- Back wall of a ventilated battery cage on a drone; also keeps the rear of the battery drawer from lifting.
- Datum: floor's underside, and the cage's rear edge.
- It stands inside a bent sheet hood: 224 mm between the sides, inside corner radius 2 mm. The hood's feet have their tops at z 4.5, and its roof has its underside at z 80.
- M3 screws, 11 mm from the rear edge and 102 mm either side of the middle, come up through the feet and down through the roof.
- Two drawer tongues, 1.5 mm thick, lie on the floor with their tops at z 4, between 49 and 73 mm from the middle. They end 10 mm from the rear edge.
- The drawer can push up with about 20 N if the aircraft tips over.
- 500 needed a year.

The wall has to be screwed at top and bottom and hold the drawer down, so I give it a lip along both edges. It is laser-cut from 2 mm aluminium 5052-H32 and bent twice.

The lips lie against the hood's feet and roof, which makes the panel 75.5 mm high. They are 18 mm deep and reach past the screws. Four self-clinching nuts in them take the M3 screws from outside, so nobody has to hold a nut inside the cage.

The lower lip's underside is at z 4.5. The tongues slide under it with 0.5 mm to spare and can't lift, so the drawer needs no latch at the rear.

The panel is 219 mm wide. That leaves 2.5 mm at each side and keeps its corners off the hood's inside radii. Nine slots of 53 x 8 mm let air through.

The part in FreeCAD (millimetres):

```python
"""Cage panel. The cage's back, between the hood's feet and its roof; the drawer's tongues slide under its lower lip.
z counts from the floor's underside, x and y from the middle of the cage; its rear edge lies at y = -122."""

import FreeCAD as App
import Part
from FreeCAD import Vector

CLINCH_HOLE = 4.2
CAGE_W, CAGE_L, CAGE_Z, CAGE_TOP, SHEET_T = 228, 244, 308, 390, 2
FLOOR_T = 2.5
CAGE_LIP = 18
CAGE_SCREW_X = 102
CAGE_SCREW_Y = 111
CAGE_SLOT_W, WALL_SLOT, WALL_PITCH, WALL_ROW_Z = 8, 53, (74, 22), 350
CAGE_H = CAGE_TOP - CAGE_Z
PANEL_W = CAGE_W - 4 * SHEET_T - 1


def bent_block(offset):
    """The block within the sheet's middle, grown by offset, with its two rear edges rounded for the bends."""
    rear = y - offset
    block = Part.makeBox(PANEL_W, lip - rear, z1 - z0 + 2 * offset,
                         Vector(-PANEL_W / 2, rear, z0 - offset))
    bends = [e for e in block.Edges
             if abs(e.CenterOfMass.x) < 0.01 and abs(e.CenterOfMass.y - rear) < 0.01]
    return block.makeFillet(1.5 * SHEET_T + offset, bends)


def cage_screw_points(*ys):
    return [(s * CAGE_SCREW_X, y) for y in ys for s in (1, -1)]


def wall_slot(x, z):
    r = CAGE_SLOT_W / 2
    a = WALL_SLOT / 2 - r
    outline = Part.Wire([
        Part.LineSegment(Vector(x - a, 0, z - r), Vector(x + a, 0, z - r)).toShape(),
        Part.Arc(Vector(x + a, 0, z - r), Vector(x + a + r, 0, z), Vector(x + a, 0, z + r)).toShape(),
        Part.LineSegment(Vector(x + a, 0, z + r), Vector(x - a, 0, z + r)).toShape(),
        Part.Arc(Vector(x - a, 0, z + r), Vector(x - a - r, 0, z), Vector(x - a, 0, z - r)).toShape(),
    ])
    return Part.Face(outline).extrude(Vector(0, -CAGE_L, 0))


def wall_slots():
    return [wall_slot(i * WALL_PITCH[0], WALL_ROW_Z - CAGE_Z + j * WALL_PITCH[1])
            for i in (-1, 0, 1) for j in (-1, 0, 1)]


PANEL_Z = (FLOOR_T + 1.5 * SHEET_T, CAGE_H - 1.5 * SHEET_T)      # the middles of its lips

y, (z0, z1) = -(CAGE_L - SHEET_T) / 2, PANEL_Z
lip = CAGE_LIP - CAGE_L / 2
panel = bent_block(SHEET_T / 2).cut(bent_block(-SHEET_T / 2))
panel = panel.cut(wall_slots())
panel = panel.cut([Part.makeCylinder(CLINCH_HOLE / 2, CAGE_H, Vector(px, py, 0))
                   for px, py in cage_screw_points(-CAGE_SCREW_Y)])

result = panel
Part.show(result)
```
